A hydraulic rod closes a grapple jaw by pushing a pin held between two of these arms. The arm turns that push into torque on the jaw's cross tube.

Positions from the jaw's pivot axis, x outward, y up:
- Pivot pin, 39.8 mm diameter, at 0, 0.
- Rod's pin, 44.8 mm diameter, at x = -85.4, y = 41.6. It turns in a flanged bush, 51 mm outside and 20 mm long under its flange, which needs grease from outside. The flange is 2 mm thick and lies on the arm's face away from the rod's eye.
- Cross tube, 50 mm outside, at x = 70, y = 3.
- Two 5 mm plates slope 25 degrees down outward from the tube, 22 to 27 mm above its axis and 20 to 25 mm below, square to the slope. Tie into both; slots may reach 42 and 38 mm from the tube axis.
- Sideways, from the jaw's middle: the rod's eye ends at 46.5 mm, and a tine to be joined starts at 67.5 mm. Leave 1 mm beside the eye.

The rod pushes with up to 126 kN, shared by two arms. Needed: 300 a year, for outdoor work.

One arm takes 63 kN at 95 mm from the pivot, so 6.0 kNm bends it there. The plate is 20 mm S355, which fills the room beside the rod's eye and lies flat against the tine.

Through the pivot hole the arm is about 92 mm deep: 22 mm of steel below the hole and 30 above. Its section modulus is some 23,700 mm³, so the stress is about 250 MPa against 345 at this thickness. A 15 mm plate would reach 336.

The ends are rounded to 42 mm radius at the pivot and 44 mm at the lever, where 18.5 mm of wall surrounds the bush seat. One long hollow of 128 mm radius joins lever and tube without a sharp inner corner. The tail passes through both sloping plates, for welds on its inner face; the outer one lies against the tine.

The bush presses on the rod's pin with 63,000 / (45 × 20) = 70 MPa. An M8 × 1 hole from the lobe's rim, at mid-thickness, brings it grease.

The outline is laser-cut. Both main holes are finished after welding, through both arms together, so the pins line up.

The model, in CadQuery:

```python
"""Lever arm. Inner arm of the four-tine jaw, with the bushed lever that the rod pushes."""

from math import acos, atan2, cos, degrees, hypot, radians, sin
import cadquery as cq

WELD_GAP = 0.2                     # a side, where one piece is slid into another and welded
LEAD_IN = 1
PIN_D = 40
LEVER_PIN_D = 45
BUSH_WALL = 3
LEVER_BUSH_D = LEVER_PIN_D + 2 * BUSH_WALL
INNER_ARM_T = 20
NIPPLE_D = 8


def polar(radius, angle, centre=(0, 0)):
    return centre[0] + radius * cos(radians(angle)), centre[1] + radius * sin(radians(angle))


TUBE_AT = (70, 3)
TUBE_D = 50
BRACE_SLOPE = 25
ARM_TAIL = 42
ARM_R = 34
HEEL_R, HEEL_DROP = 20, 8
LEVER_BOSS_R, LEVER_LOBE_R, LEVER_NIPPLE = 42, 44, 140
UPPER_PIN = polar(95, 154)         # the four-tine jaw's lever


def belt(circles):
    """The outline that runs clockwise round circles (x, y, r); r = 0 is a corner, r < 0 a hollow."""
    runs = []
    for (x0, y0, r0), (x1, y1, r1) in zip(circles, circles[1:] + circles[:1]):
        side = degrees(atan2(y1 - y0, x1 - x0) + acos((r0 - r1) / hypot(x1 - x0, y1 - y0)))
        runs.append((polar(r0, side, (x0, y0)), polar(r1, side, (x1, y1)), side))
    outline = cq.Workplane("XY").moveTo(*runs[-1][1])
    for (x, y, r), (_, _, before), (leave, on, after) in zip(circles, runs[-1:] + runs, runs):
        if r:
            sweep = -((before - after) % 360) if r > 0 else (after - before) % 360
            outline = outline.threePointArc(polar(r, before + sweep / 2, (x, y)), leave)
        outline = outline.lineTo(*on)
    return outline.close()


def pin_bore(d, length):
    """The room of a bore from z = 0 to length, with a lead-in at both mouths."""
    r = d / 2
    return (
        cq.Workplane("XZ")
        .polyline([(0, 0), (r + LEAD_IN, 0), (r, LEAD_IN), (r, length - LEAD_IN), (r + LEAD_IN, length), (0, length)])
        .close()
        .revolve(360, (0, 0, 0), (0, 1, 0))
    )


def on_brace(along, above):
    """A place measured from the cross tube, along the brace's slope and square to it."""
    return polar(above, 90 - BRACE_SLOPE, polar(along, -BRACE_SLOPE, TUBE_AT))


ARM_END = [(*TUBE_AT, ARM_R), (*on_brace(ARM_TAIL - 5, 28), 5), (*on_brace(ARM_TAIL - HEEL_R, -HEEL_DROP), HEEL_R)]
circles = [(0, 0, LEVER_BOSS_R), (*UPPER_PIN, LEVER_LOBE_R), (30, 175, -128), *ARM_END]
thickness = INNER_ARM_T
bores = [((0, 0), PIN_D), (UPPER_PIN, LEVER_BUSH_D)]

part = belt(circles).moveTo(*TUBE_AT).circle(TUBE_D / 2 + WELD_GAP).extrude(thickness)
for at, d in bores:
    part = part.cut(pin_bore(d, thickness).translate((*at, 0)))

cross_hole = (
    cq.Workplane(cq.Plane(origin=(*UPPER_PIN, thickness / 2), normal=(*polar(1, LEVER_NIPPLE), 0)))
    .circle(NIPPLE_D / 2)
    .extrude(LEVER_LOBE_R + 2)
)

result = part.cut(cross_hole)
```
